Each of a robot's four driven wheels needs a shaft, so four a year. Distances run outward from the inboard face of the inner bearing. Two 6000 bearings (10 x 26 x 8 mm) sit at 0 to 8 and 111 to 119 mm, in housings that stop them from moving toward the wheel. The wheel's middle is at 71 mm. Its hub has a 12 mm bore from 23 to 55 mm, with an M6 set screw at 32 mm.

Inboard, a sleeve coupling bears on the inner ring at 0. It has a 10 mm bore 20 mm deep and an M6 set screw at -10 mm; the motor's own shaft ends at -21 mm. A DIN 6799 clip of size 8 is to hold the outer bearing. The 152 mm wheel takes 300 N in a bump, 86 N sideways at its tread and 6.5 N m from the motor, at up to 470 rpm.

The shaft sees bending and torque at every turn, so I make it of C45 steel, turned and then blackened against rust. It is one stepped bar, 142 mm long.

Between the bearings it is 11.97 mm thick, a push fit in the hub, and its shoulders meet both inner rings. The bearing seats are 10.004 mm for a light press. The inboard nose is 9.97 mm, so the coupling slides on; it ends at -19 mm, 2 mm from the motor's shaft. A groove 8 mm in diameter takes the clip just outside the outer bearing.

The outer bearing carries 300 x 67 / 111 = 181 N, and the sideways load adds 86 x 76 / 111 = 59 N. At the hub's outer edge, 60 mm away, that makes 14.4 N m, or about 85 MPa in the 12 mm body.

Two flats, 10 mm long and 1 mm deep, take the set screws. Counted as a 9 mm round, the flatted nose sees 16 x 6,500 / (π x 9³) = 45 MPa of shear.

The part in build123d (millimetres):

```python
"""Axle. z counts outward from the robot's middle plane; the inboard face of the inner bearing, the brief's zero, lies at z = 217."""

from build123d import *

SLIP = 0.03  # off a shaft that is pushed in by hand
JOURNAL_PRESS = 0.004
FLAT = {6: 0.5, 8: 1, 10: 1, 12: 1}  # depth of the flat for a set screw, by the shaft's diameter
LEAD_IN = 0.5
WHEEL_W = 48
WHEEL_X = 288
HUB_FLANGE = (46, 6)
HUB_BOSS = (26, 18)
CHEEK_X = (217, 336)
AXLE_BEARING = (10, 26, 8)
AXLE_D, AXLE_ENDS = 12, (198, 340)
CLIP_GROOVE, CLIP_X = (8, 1.05), CHEEK_X[1] + 0.1  # DIN 6799
COUPLING_SCREWS = (191, 207)


def block(x, y, z, mode=Mode.ADD):
    """A box between two values on each axis."""
    with Locations((sum(x) / 2, sum(y) / 2, sum(z) / 2)):
        Box(abs(x[1] - x[0]), abs(y[1] - y[0]), abs(z[1] - z[0]), mode=mode)


def revolved(section):
    """The solid that a half section of (radius, z) points sweeps round Z."""
    with BuildPart() as part:
        with BuildSketch(Plane.XZ):
            with BuildLine():
                Polyline(section, close=True)
            make_face()
        revolve(axis=Axis.Z)
    return part.part


AXLE_SEATS = (CHEEK_X[0] + AXLE_BEARING[2], CHEEK_X[1] - AXLE_BEARING[2])
HUB_FACE_X = WHEEL_X - WHEEL_W / 2
HUB_SCREW = HUB_FLANGE[1] + HUB_BOSS[1] / 2
AXLE_FLATS = [(z, d / 2 - FLAT[d]) for z, d in ((COUPLING_SCREWS[1], AXLE_BEARING[0]), (HUB_FACE_X - HUB_SCREW, AXLE_D))]
FLAT_L = 10

seat, nose, body, groove = (AXLE_BEARING[0] + JOURNAL_PRESS) / 2, (AXLE_BEARING[0] - SLIP) / 2, (AXLE_D - SLIP) / 2, CLIP_GROOVE[0] / 2
start, end = AXLE_ENDS
with BuildPart() as part:
    add(revolved([(0, start), (nose - LEAD_IN, start), (nose, start + LEAD_IN), (nose, CHEEK_X[0] - 1), (seat, CHEEK_X[0]),
                  (seat, AXLE_SEATS[0]), (body, AXLE_SEATS[0]), (body, AXLE_SEATS[1]), (seat, AXLE_SEATS[1]), (seat, CLIP_X), (groove, CLIP_X),
                  (groove, CLIP_X + CLIP_GROOVE[1]), (seat, CLIP_X + CLIP_GROOVE[1]), (seat, end - LEAD_IN), (seat - LEAD_IN, end), (0, end)]))
    for z, height in AXLE_FLATS:
        block((height, AXLE_D), (-AXLE_D, AXLE_D), (z - FLAT_L / 2, z + FLAT_L / 2), Mode.SUBTRACT)

result = part.part
```
